Twelve loose needles in a scaling tool are carried by this sliding piece, between a hammered anvil behind and a spring in front.
- Needles: 3 mm wire; heads 4.6 mm across and 1 mm thick on a 90 degree cone, hardened to 52 HRC. Each must slide 4 mm by itself, with its head free to rest on the anvil.
- Anvil: flat face, 26.5 mm across, which also pushes this piece.
- Tube: 27.5 mm bore. After 7 mm of forward travel a step down to 25.5 mm stops the piece.
- Spring: 25 mm outside, 20 mm inside, pressing on the front with 113 to 175 N.
- The bundle leaves through a 20 mm hole about 64 mm ahead.
- Exhaust air must get past, through at least 20 mm².
- Off the work, the heads land on it with up to 1 J a blow.
- Length at most 15 mm. 6,000 a year.

Needles are cheaper to replace than this piece, yet their heads must not mushroom. So I make it of 42CrMo4 at 45 HRC, a little softer than the heads. It is turned, drilled, fluted and faced.

It is 27.2 mm across and 13 mm long. A cup 5 mm deep in the rear holds the 1 mm heads and leaves the 4 mm of slide. Its rim, outside 22.4 mm, meets the anvil. The 8 mm floor takes the landing blows, and a 0.8 mm radius eases the cup's corner.

Nine holes lie on an 8 mm radius and three on 3 mm. Neighbouring heads clear each other by about 0.6 mm, and the bundle is 19 mm wide, inside the spring and the 20 mm exit. The holes are 3.3 mm, countersunk at 90 degrees to fit the cones.

Nine grooves 1 mm deep along the outside pass the exhaust, about 25 mm² together. They leave 1.4 mm of wall to the cup.

The part in FreeCAD (millimetres):

```python
"""Needle holder."""

import math
import FreeCAD as App
import Part
from FreeCAD import Vector

EDGE = 0.4
NEEDLE_HEAD_D = 4.6
NEEDLE_RINGS = ((8, 9, 90), (3, 3, 30))  # radius, count, first angle
HOLDER_D, HOLDER_L, CUP_D, CUP_DEPTH, CUP_CORNER, HOLDER_HOLE = 27.2, 13, 22.4, 5, 0.8, 3.3
FLUTES, FLUTE_R, FLUTE_DEPTH = 9, 3, 1  # exhaust grooves
NEEDLE_SPOTS = [
    (r * math.cos(math.radians(a)), r * math.sin(math.radians(a)))
    for r, n, first in NEEDLE_RINGS
    for a in range(first, first + 360, 360 // n)
]
X_AXIS = Vector(1, 0, 0)

floor = HOLDER_L - CUP_DEPTH
corner_start = Vector(floor, CUP_D / 2 - CUP_CORNER, 0)
corner_mid = Vector(
    floor + CUP_CORNER * (1 - math.sqrt(0.5)),
    CUP_D / 2 - CUP_CORNER * (1 - math.sqrt(0.5)),
    0,
)
corner_end = Vector(floor + CUP_CORNER, CUP_D / 2, 0)
outline = Part.makePolygon([
    corner_end,
    Vector(HOLDER_L - EDGE / 2, CUP_D / 2, 0),
    Vector(HOLDER_L, CUP_D / 2 + EDGE / 2, 0),
    Vector(HOLDER_L, HOLDER_D / 2 - EDGE, 0),
    Vector(HOLDER_L - EDGE, HOLDER_D / 2, 0),
    Vector(EDGE / 2, HOLDER_D / 2, 0),
    Vector(0, HOLDER_D / 2 - EDGE / 2, 0),
    Vector(0, 0, 0),
    Vector(floor, 0, 0),
    corner_start,
])
corner = Part.Arc(corner_start, corner_mid, corner_end).toShape()
profile = Part.Face(Part.Wire(outline.Edges + [corner]))
holder = profile.revolve(Vector(0, 0, 0), X_AXIS, 360)

needle_cuts = []
for y, z in NEEDLE_SPOTS:
    needle_cuts.append(Part.makeCylinder(HOLDER_HOLE / 2, HOLDER_L, Vector(floor - HOLDER_L, y, z), X_AXIS))
    # 90 degree countersink
    needle_cuts.append(Part.makeCone(NEEDLE_HEAD_D / 2, 0, NEEDLE_HEAD_D / 2, Vector(floor, y, z), -X_AXIS))
holder = holder.cut(needle_cuts)

flute_cuts = []
flute_ring_r = HOLDER_D / 2 - FLUTE_DEPTH + FLUTE_R
for i in range(FLUTES):
    a = math.radians(90 + 180 / FLUTES + i * 360 / FLUTES)
    spot = Vector(-1, flute_ring_r * math.cos(a), flute_ring_r * math.sin(a))
    flute_cuts.append(Part.makeCylinder(FLUTE_R, HOLDER_L + 2, spot, X_AXIS))
holder = holder.cut(flute_cuts)

result = holder.removeSplitter()
Part.show(result)
```
